- Gear housing between a robot's forearm and its tilting hand; 100 a year.
- Datum: forearm joint x = 0, forearm axis y = z = 0. The tilt axis runs along y at x = 230.
- Forearm: M6 threads at (y, z) = (−92, 69), (−51, ±69), (−33, 0), (−33, ±38), (−137, 0); 6 mm pins at (−74, ±69).
- Tilt bearing, 100 outside × 13, front face at y = −74, clamped by twelve M4 on a 108 circle; lip seal 140 × 8, front at y = −61.
- Two 60 mm motors at (−81, ±31) drive shafts at (−108, −31) and (−111, 31) through spur gears. Each shaft has two 35 mm taper bearings from x = 23 and a 24 × 16 needle cup near x = 168. Peak thrust 5.5 kN.
- Each motor is bolted through a 10 mm plate to the joint face: four M5 on a 70 circle about the motor, 4 mm pins at (−55, ±18) and (−55, ±44). A keeper with four M4 on a 43 circle about the shaft holds each pair of taper bearings in.
- Two 100 mm ring gears turn behind the tilt bearing, back to y = −125.
- Keep y > −24 free for a conduit. Grease inside, mist outside.

Two gear trains and a large bearing need one stiff, tight body. At 100 a year that is an A356 sand casting, cored, treated to T6 and milled.

The spur-gear pockets, taper-bearing seats and needle bores are all cut from the joint face. All three bearings of a shaft therefore line up in one setting. The needle cup sits in a 25 mm web close behind the pinion's teeth, where the side load is.

The back is open over the ring gears, so they go in from there; a flat rim with seven M4 takes a cover.

Behind the tilt bearing stand 8 mm of solid metal. Twelve M4 at 6 kN press with 72 kN, and 72,000 / (π × 100 × 8) = 29 MPa of shear.

The round pin's hole is only 9 mm deep, so a 20 mm pin stands 11 mm out and enters before the diamond pin, which stands out 9. Grease has its own inlet and outlet.

The part in build123d (millimetres):

```python
"""Wrist case. Here the forearm joint lies at x = 660 and the tilt axis at x = 890; y and z are the brief's. J5 is the hand's tilt, J6 the turn of the tool flange."""

import math
from functools import cache
from typing import NamedTuple
from build123d import *

FOREARM = 890
CENTRE = ((0, 0),)
ADD, CUT, KEEP = Mode.ADD, Mode.SUBTRACT, Mode.INTERSECT
G18, G14, G12 = 9.73, 13.16, 20.96  # major diameters of the pipe threads G1/8, G1/4 and G1/2, ISO 228
PITCH = {3: 0.5, 4: 0.7, 5: 0.8, 6: 1, 8: 1.25, 10: 1.5, 12: 1.75, 16: 2, 20: 2.5, G18: 0.907, G14: 1.337, G12: 1.814}
CLEAR = {3: 3.4, 4: 4.5, 5: 5.5, 6: 6.6, 8: 9, 10: 11, 12: 13.5, 16: 18, 20: 22}
LEAD_IN = 0.5  # chamfer of bores, spigots and shaft ends
PRESS, LARGE_PRESS = 0.02, 0.03  # comes off the hole for a pressed standard part; the second, from 10 across
PIN_ROOM = 0.5  # beyond the tip or shoulder of a locating pin, which is thus shut in
NIP = 0.1  # stays open beside a clamped bearing ring, so that the screws bear on the ring
SHIM = 0.5
STOCK, PRINT = 3, 25  # machining stock on castings, and the length of a core's print


def circle_of(across, count, start=0, step=None, at=(0, 0)):
    """Spots on a pitch circle."""
    turns = [math.radians(start + k * (step or 360 / count)) for k in range(count)]
    return [(at[0] + across / 2 * math.cos(t), at[1] + across / 2 * math.sin(t)) for t in turns]


def corners_of(u0, u1, v0, v1, r=0):
    """A rectangle's corners, with one radius or four."""
    return [(u, v, k) for (u, v), k in zip(((u0, v0), (u1, v0), (u1, v1), (u0, v1)), r if isinstance(r, tuple) else (r,) * 4)]


def grid_of(us, vs):
    return [(u, v) for u in us for v in vs]


def about(centre, spots):
    return [(centre[0] + u, centre[1] + v) for u, v in spots]


def point(side, level, spot=(0, 0)):
    place = list(spot[:2])
    place.insert("XYZ".index(side[-1]), level)
    return Vector(*place)


def sign(side):
    return -1 if side[0] == "-" else 1


def way(side):
    return point(side, sign(side))


def plane(axis, level):
    return Plane(point(axis, level), x_dir=point(axis, 0, (1, 0)), z_dir=way({"Y": "-Y"}.get(axis[-1], axis[-1])))


def on(side, level, spots=CENTRE):
    """Places on a face, each with its z pointing out of the face."""
    return [Plane(point(side, level, spot), x_dir=point(side, 0, (1, 0)), z_dir=way(side)).location for spot in spots]


def arcs_of(corners):
    """Start, middle and end of the arc at each corner (u, v, radius)."""
    spots, arcs = [Vector(*c[:2]) for c in corners], []
    for k, corner in enumerate(corners):
        here, r = spots[k], corner[2] if len(corner) > 2 else 0
        back, ahead = (spots[k - 1] - here).normalized(), (spots[(k + 1) % len(spots)] - here).normalized()
        half = math.radians(back.get_angle(ahead)) / 2
        arcs.append((here + back * (r / math.tan(half)), here + (back + ahead).normalized() * (r / math.sin(half) - r), here + ahead * (r / math.tan(half))) if r else (here,) * 3)
    return arcs


def sketch(axis, level, shape, spot=(0, 0)):
    """A circle (shape: its diameter) or a polygon with rounded corners."""
    if isinstance(shape, (int, float)):
        rim = Wire.make_circle(shape / 2)
    else:
        arcs, edges = arcs_of(shape), []
        for arc, following in zip(arcs, arcs[1:] + arcs[:1]):
            if (arc[0] - arc[2]).length > 1e-6:
                edges.append(Edge.make_three_point_arc(*arc))
            if (arc[2] - following[0]).length > 1e-6:
                edges.append(Edge.make_line(arc[2], following[0]))
        rim = Wire(edges)
    return plane(axis, level) * Pos(*spot) * Face(rim)


def pad(axis, shape, a, b, spots=CENTRE, mode=ADD):
    """Extrudes a sketch from level a to level b."""
    extrude([sketch(axis, min(a, b), shape, spot) for spot in spots], abs(b - a), dir=way(axis[-1]), mode=mode)


def flow(axis, sections, mode=ADD, ruled=False):
    """Lofts through sections (level, shape) or (level, shape, spot)."""
    loft([sketch(axis, *section) for section in sections], ruled=ruled, mode=mode)


def spin(axis, profile, spot=(0, 0), mode=ADD):
    """Revolves a profile of (diameter, level) or (diameter, level, corner radius)."""
    origin, radial = point(axis, 0, spot), point(axis, 0, (-1, 0))
    half = sketch("Z", 0, [(d / 2, *rest) for d, *rest in profile])
    revolve(Plane(origin, x_dir=radial, z_dir=radial.cross(way(axis))) * half, Axis(origin, way(axis)), mode=mode)


class Casting(NamedTuple):
    """A hollow casting: its solid outside, and the cores with their prints."""
    outside: Part
    cores: Part

    @property
    def part(self):
        return self.outside - self.cores


class Cut(NamedTuple):
    """One machined feature."""
    kind: str
    side: str
    level: float
    spots: list
    size: object
    depth: float
    stock: float = 0  # metal that stands above the level
    cored: float = 0  # diameter that is open already


def faced(side, level, shape, spots=CENTRE, stock=STOCK, cored=0):
    return Cut("face", side, level, spots, shape, 0, stock + 0.5, cored)


def pocket(side, level, shape, depth, spots=CENTRE, cored=0):
    return Cut("pocket", side, level, spots, shape, depth, 0, cored)


def seat(side, level, d, depth, spots=CENTRE, cored=0):
    """A bore that fits, H7, with its lead-in."""
    return Cut("seat", side, level, spots, d, depth, 0, cored)


def drilled(side, level, spots, d, depth):
    return Cut("drill", side, level, spots, d, depth)


def reamed(side, level, spots, d, depth):
    return Cut("ream", side, level, spots, d, depth)


def tight(side, level, spots, d, depth):
    """A hole that is reamed under size, for a dowel or needle cup that has no floor to stop on."""
    return reamed(side, level, spots, d - (PRESS if d < 10 else LARGE_PRESS), depth)


def pin_holes(side, level, spots, ahead=0):
    """For the two pins of a housing joint: a round one, which may stand ahead, and a diamond pin whose wider shank the other housing covers."""
    return [reamed(side, level, spots[:1], 6, 11 - ahead), reamed(side, level, spots[1:], 8, 7)]


def tapped(side, level, spots, d, depth):
    return Cut("tap", side, level, spots, d, depth)


def pilot_of(cut):
    """Diameter and depth of the drilled hole under a tap or reamer."""
    if cut.kind == "tap":
        core = cut.size - PITCH[cut.size] + 0.01
        return round(core, 1) if core < 13 else round(2 * core) / 2, cut.depth + 2.5 * PITCH[cut.size]
    return (round(cut.size, 1) - (0.1 if cut.size < 13 else 0.5), cut.depth + 1) if cut.kind == "ream" else (cut.size, cut.depth)


def machine(cuts):
    for cut in cuts:
        if cut.kind in ("face", "pocket", "sink", "slot"):
            pad(cut.side, cut.size, cut.level - sign(cut.side) * cut.depth, cut.level + sign(cut.side) * cut.stock, cut.spots, CUT)
            continue
        if cut.kind == "boss":
            extrude(sketch(cut.side, cut.level, 1000) - sketch(cut.side, cut.level, cut.size), cut.depth, dir=-way(cut.side), mode=CUT)
            spin(cut.side[1], [(cut.size - 2 * LEAD_IN, cut.level), (cut.size, cut.level), (cut.size, cut.level - sign(cut.side) * LEAD_IN)], mode=CUT)
            continue
        r, (d, deep) = cut.size / 2, pilot_of(cut)
        tip = [(d / 2, -deep), (0, -deep - 0.3 * d)]
        hole = [(r, 0), (r, -cut.depth), (d / 2, -cut.depth), *tip] if d < cut.size - 0.2 else [(r, 0), (r, -deep), tip[1]]
        wall = [(r + LEAD_IN, 0), (r, -LEAD_IN), (r, -deep), (0, -deep)] if cut.kind == "seat" else hole
        tool = Solid.revolve(sketch("Y", 0, [(0, 0), *wall]), 360, Axis.Z)
        add([place * tool for place in on(cut.side, cut.level, cut.spots)], mode=CUT)


class Motor(NamedTuple):
    side: float
    length: float
    pilot: float
    circle: float
    screw: int
    flange: float
    shaft: float
    reach: float
    key: float
    plugs: tuple  # the ways that the two swivel sockets look; the shaft points to -z
    sockets: tuple  # thread and sideways place of the socket for power and brake, and of the encoder's


SMALL = Motor(60, 146, 50, 70, 5, 7, 11, 28, 4, ("+Z", "+Z"), ((17, 7), (12, -11)))  # J5 and J6
WRIST_JOINT = 660
JOINT_SIDE = -145
BIG_SEAL = (125, 140, 8)
WRIST_BOLTS = [(-92, 69), (-33, -38), (-33, 0), (-33, 38), (-51, -69), (-51, 69), (JOINT_SIDE + 8, 0)]
WRIST_PINS, WRIST_PIN_AHEAD = grid_of((-74,), (-69, 69)), 2  # the round pin stands further out than the diamond pin, and enters first
MOTOR_Y, TRAIN_Z = -81, 31  # the J5 train lies below the axis, the J6 train above
WRIST_MOTORS = grid_of((MOTOR_Y,), (-TRAIN_Z, TRAIN_Z))
WRIST_MOTOR_BOLTS = [spot for motor in WRIST_MOTORS for spot in circle_of(SMALL.circle, 4, 45, at=motor)]
MOTOR_PLATE_PINS = [(26, -13), (26, 13)]  # about a motor
WRIST_MOTOR_PINS = [spot for motor in WRIST_MOTORS for spot in about(motor, MOTOR_PLATE_PINS)]
WRIST_MODULE, WRIST_TEETH = 1, ((22, 32), (30, 30))  # pinion and gear of J5 and of J6
SHAFTS = [(MOTOR_Y - WRIST_MODULE * sum(pair) / 2, z) for pair, z in zip(WRIST_TEETH, (-TRAIN_Z, TRAIN_Z))]
KEEPER_SCREWS = circle_of(43, 4, 45)  # about a shaft
SPUR_FLOOR, CASE_FACE, CASE_BACK = 683, -61, -126
SHAFT_BEARING, PINION_BEARING, PINION_WEB = (15, 35, 11.75), (18, 24, 16), (812, 837)  # a pair of 30202, face to face, and an HK1816 close behind the teeth
SHAFT_BEARING_FLOOR, SPUR_CHAMBER_END = SPUR_FLOOR + 2 * (SHAFT_BEARING[2] + SHIM), 712
WRIST_BEARING = (70, 100, 13)
J5_BEARING_AT = -74
BEARING_SHOULDER, HYPOID_FLOOR = 92, J5_BEARING_AT - WRIST_BEARING[2] - 8  # bore of all that clamps a wrist bearing's outer ring; 8 of solid metal stand behind that of J5
J5_AT = (FOREARM, 0)
RETAINER_SCREWS = circle_of(108, 12, 15)
CASE_COVER_SCREWS = [(723, -55), (723, 52), (824, -72), (824, 54), (885, 58), (947.5, -6), (882, -75)]
FLANGE_NIPPLE, CASE_GATE, INNER_WALL = [(-37, -49)], (824, 0), -26
GREASE_WAYS = grid_of((WRIST_JOINT + 5,), (FLANGE_NIPPLE[0][1], -FLANGE_NIPPLE[0][1]))  # in from the nipple, and out
CASE_TOP, HYPOID_INLET, CASE_BOTTOM, HYPOID_OUTLET = 69, [(854, -104)], -93, [(866, -103)]  # grease passes both hypoid meshes on its way across their chamber


def bulge(outer, half, inner=INNER_WALL, r=8):
    """Section of the forearm's right side, which holds the wrist motors."""
    return [(inner, 14 - half, r / 2), (inner, half - 14, r / 2), (inner - 22, half, r), (outer + 33, half, r), (outer, half - 26, r), (outer, 26 - half, r), (outer + 33, -half, r), (inner - 22, -half, r)]


WRIST_PIN_HOLES = pin_holes("-X", WRIST_JOINT, WRIST_PINS, WRIST_PIN_AHEAD)
WRIST_CASE_CUTS = [
    faced("-Y", CASE_BACK, 36, [CASE_GATE], stock=22),  # the stub of the sprue
    faced("-Y", CASE_BACK, corners_of(SPUR_CHAMBER_END + 1, 975, -110, 90, 11)),
    pocket("-Y", CASE_BACK, 104, HYPOID_FLOOR - CASE_BACK, [J5_AT], cored=84),  # room of the hypoid rings
    pocket("-Y", HYPOID_FLOOR, BEARING_SHOULDER, 9, [J5_AT], cored=84),
    tapped("-Y", CASE_BACK, CASE_COVER_SCREWS, 4, 9),
    faced("+Y", CASE_FACE, 166, [J5_AT], cored=130),
    seat("+Y", CASE_FACE, BIG_SEAL[1], 8, [J5_AT], cored=130),
    pocket("+Y", CASE_FACE - 8, 132, 5 + NIP, [J5_AT], cored=84),
    seat("+Y", J5_BEARING_AT - NIP, WRIST_BEARING[1], WRIST_BEARING[2] - NIP, [J5_AT], cored=84),
    tapped("+Y", J5_BEARING_AT - NIP, about(J5_AT, RETAINER_SCREWS), 4, 11),
    faced("-X", WRIST_JOINT, corners_of(JOINT_SIDE - 12, -14, -92, 92, 12)),
    pocket("-X", WRIST_JOINT, corners_of(-52, 19, -20, 20, 8.5), SPUR_FLOOR - WRIST_JOINT, WRIST_MOTORS),
    seat("-X", SPUR_FLOOR, SHAFT_BEARING[1], SHAFT_BEARING_FLOOR - SPUR_FLOOR, SHAFTS),
    drilled("-X", SHAFT_BEARING_FLOOR, SHAFTS, 25, 22),
    tight("-X", PINION_WEB[0], SHAFTS, PINION_BEARING[1], 27),
    drilled("-X", WRIST_JOINT, WRIST_BOLTS, CLEAR[6], 40),
    WRIST_PIN_HOLES[0],
]
WRIST_CASE_DRILLINGS = [
    tapped("-X", WRIST_JOINT, WRIST_MOTOR_BOLTS, 5, 12),
    reamed("-X", WRIST_JOINT, WRIST_MOTOR_PINS, 4, 6 + PIN_ROOM),
    WRIST_PIN_HOLES[1],
    tapped("-X", SPUR_FLOOR, [spot for shaft in SHAFTS for spot in about(shaft, KEEPER_SCREWS)], 4, 9),
    tapped("+X", WRIST_JOINT + 14, FLANGE_NIPPLE, 6, 6.5),
    drilled("+Y", INNER_WALL, GREASE_WAYS, 4, 38.5),
    tapped("+Y", INNER_WALL, GREASE_WAYS, 5, 6.5),
    tapped("+Z", CASE_TOP, HYPOID_INLET, 6, 8), drilled("+Z", CASE_TOP - 8, HYPOID_INLET, 4, 11),
    tapped("-Z", CASE_BOTTOM, HYPOID_OUTLET, 6, 13),
]


@cache
def wrist_case_casting():
    nose = lambda less: [(680, -58, 1), (826, 1.4 * less - 100, 60), (966 - less, 1.4 * less - 100, 57 + 1.5 * less), (966 - less, 77 - less, 76 - less), (680, 58, 1)]
    hollow = lambda rear, low, less: [(rear, low, 6), (PINION_WEB[0], less - 87, 8), (PINION_WEB[0], 59 - less, 8), (rear, 51, 6)]
    with BuildPart() as band:  # raised over the top of the nose
        spin("Y", [(100, -86), (157, -86, 2), (157, -73, 2), (100, -73)], J5_AT)
        pad("Y", corners_of(FOREARM - 60, FOREARM + 90, 13, 90), -90, -70, mode=KEEP)
    with BuildPart() as case:
        flow("Y", [(CASE_FACE - 1, nose(2)), (CASE_FACE - 4, nose(0)), (-86, nose(0)), (-91, nose(5)), (-108, nose(6)), (-113, nose(11)), (CASE_BACK - STOCK, nose(13))], ruled=True)
        pad("Y", 150, J5_BEARING_AT, CASE_FACE + STOCK, [J5_AT])  # boss of the seal
        add(band.part)
        pad("X", corners_of(-78, -67, -64, -40, 2), 950, 967.5)  # pad of the zero mark
        pad("X", bulge(JOINT_SIDE, 76), WRIST_JOINT - STOCK, WRIST_JOINT + 14)
        pad("X", corners_of(MOTOR_Y - 57, MOTOR_Y + 30, -61, 61, 8), WRIST_JOINT, 700)  # spur gear chamber
        pad("X", corners_of(MOTOR_Y - 55, -100, -56, 56, 8), 700, SPUR_CHAMBER_END)
        pad("Z", 14, 56, CASE_TOP, HYPOID_INLET)
        pad("X", 15, WRIST_JOINT + 14, SPUR_CHAMBER_END + 1, WRIST_BOLTS[-1:], CUT)
    with BuildPart() as cores:
        pad("X", corners_of(-47, 16, -17, 17, 14), WRIST_JOINT - PRINT, SPUR_FLOOR - STOCK, WRIST_MOTORS)
        pad("X", 30, WRIST_JOINT, SHAFT_BEARING_FLOOR - STOCK, SHAFTS)
        pad("Y", [(731, -52, 8), (PINION_WEB[0], -68, 8), (PINION_WEB[0], 51, 8), (731, 48, 8)], CASE_BACK - PRINT, -69)
        pad("Y", corners_of(721, 741, -45, 45, 6), CASE_BACK - PRINT, -69)
        pad("Y", hollow(692, -53, 0), -84, -69)  # leaves even walls under the cover's rim
        pad("Y", hollow(721, -55, 7), -106, -84)
        pad("Y", [(790, -72, 6), (829, -83, 8), (829, -50, 8), (790, -50, 6)], -106, -76)
        pad("Y", [(PINION_WEB[1], -83, 8), (900, -83, 40), (922, -66, 4), (862, -62, 30), (PINION_WEB[1], -46, 4)], -108, -80)
        pad("Y", corners_of(PINION_WEB[1], FOREARM + 51, -68, 51, (6, 62, 50, 6)), CASE_BACK - PRINT, HYPOID_FLOOR - 2)
        pad("Y", [(870, -80), (903, -80, 30), (930, -56, 10), (930, -30), (870, -30)], -108, HYPOID_FLOOR - 2)
        spin("Y", [(0, CASE_FACE + PRINT), (134, CASE_FACE + PRINT), (134, -67), (128, -67), (128, -72), (BEARING_SHOULDER - 2 * STOCK, -72), (BEARING_SHOULDER - 2 * STOCK, -105), (0, -105)], J5_AT)
    return Casting(case.part, cores.part)


with BuildPart() as case:
    add(wrist_case_casting().part)
    machine(WRIST_CASE_CUTS + WRIST_CASE_DRILLINGS)

result = case.part
```
